Two small push-buttons on a toy's hand-held transmitter start the sound and the demonstration, so 120,000 are needed a year. Heights are from the circuit board's top face. A rubber dome, 4.0 mm across at its top, ends at 4.0 mm; its contact closes after 0.7 mm of travel. The housing's wall lies from 6.6 to 8.2 mm, and its opening will be cut to the button's outline with 0.2 mm clearance. The rubber sheet round the dome is 0.8 mm thick, with 2 mm holes 5.4 mm to each side of the dome's centre, through which the board can be reached. Small children press with up to 30 N, which must not crush the dome. The button may not fall out, and has a space of 10 × 18 mm.

The dome needs 0.7 mm and must not be crushed, so the travel is set at 1.2 mm by two legs that bottom on the board through the sheet's holes. They taper to about 1.45 mm across; 30 N on the pair is 9 MPa. A 2.6 mm stem between them rests on the dome.

The cap is a pointed shape, 7.2 × 15 mm, and stands 1.4 mm above the housing, so at full travel it is still just proud. A raised mark of 0.4 mm lets a finger find it. A flange, 0.7 mm wide and 0.9 mm thick, sits under the housing's wall and keeps the button in.

It is hollow, with side walls of about 1.1 mm and a 1.3 mm top, to save material and lessen sink marks; a slight one may still show over the stem, which is thicker than the top. ABS is moulded in a plain two-part tool, parted under the flange, as stem, legs and cap all lie along the pull. The hollow ends 5 mm to each side of the centre, so that the legs grow out of solid ends. With end walls of 1.1 mm too, the gap between each leg and the end of the hollow would be only about 0.1 mm, too thin for the tool's steel. The solid ends are about 2.5 mm thick, so a slight sink mark may show there too.

The model, in OpenSCAD:

```openscad
// Cheek key, the push-button. z is measured from the housing's seam; the circuit board's top face lies at z = 1.8.

$fn = 96;
eps = 0.01;

WALL = 1.6;
DRAFT = 1;
RIB_DRAFT = 0.6;
MASK_TOP = 10;
KEY_TRAVEL = 1.2;
PAD_BOARD_Z = [0.6, 1.8];
DOME_TOP = 5.8;

CHEEK_LEGS = [[0, -5.4], [0, 5.4]];

top = MASK_TOP;
stem = [0, 0];
legs = CHEEK_LEGS;
ceiling = top - WALL;

module cheek_key_plan() {
    polygon([
        [0, -7.6], [3.6, -5.4], [3.6, 3.6], [1.4, 7.4],
        [-1.4, 7.4], [-3.6, 3.6], [-3.6, -5.4]
    ]);
}

module mark() {
    offset(delta = -0.9) cheek_key_plan();
}

// the legs grow out of the solid ends beyond it
module hollow() {
    intersection() {
        offset(delta = -1.1) cheek_key_plan();
        square([6, 10], center = true);
    }
}

// A convex outline drawn up from start to end, narrowing by the draft; it reaches eps below start.
module pad(start, end, draft = DRAFT) {
    hull() {
        translate([0, 0, start - eps])
            linear_extrude(eps) children();
        translate([0, 0, end - eps])
            linear_extrude(eps)
                offset(delta = -(end - start) * tan(draft)) children();
    }
}

// A round post hanging from the hollow's ceiling, narrowing down to end.
module post(d, at, end) {
    h = top + 0.1 - end;
    translate([at[0], at[1], end])
        cylinder(h = h + eps, r1 = d / 2 - h * tan(RIB_DRAFT), r2 = d / 2);
}

module cap() {
    difference() {
        union() {
            translate([0, 0, ceiling - 0.9])
                linear_extrude(0.9) offset(delta = 0.7) cheek_key_plan();
            pad(ceiling, top + 1.4, RIB_DRAFT) cheek_key_plan();
        }
        pad(ceiling - 0.9, top + 0.1) hollow();
    }
    post(2.6, stem, DOME_TOP);
    for (at = legs)
        post(1.6, at, PAD_BOARD_Z[1] + KEY_TRAVEL);
    translate([0, 0, top + 1.4 - eps])
        linear_extrude(0.4 + eps) mark();
}

cap();
```
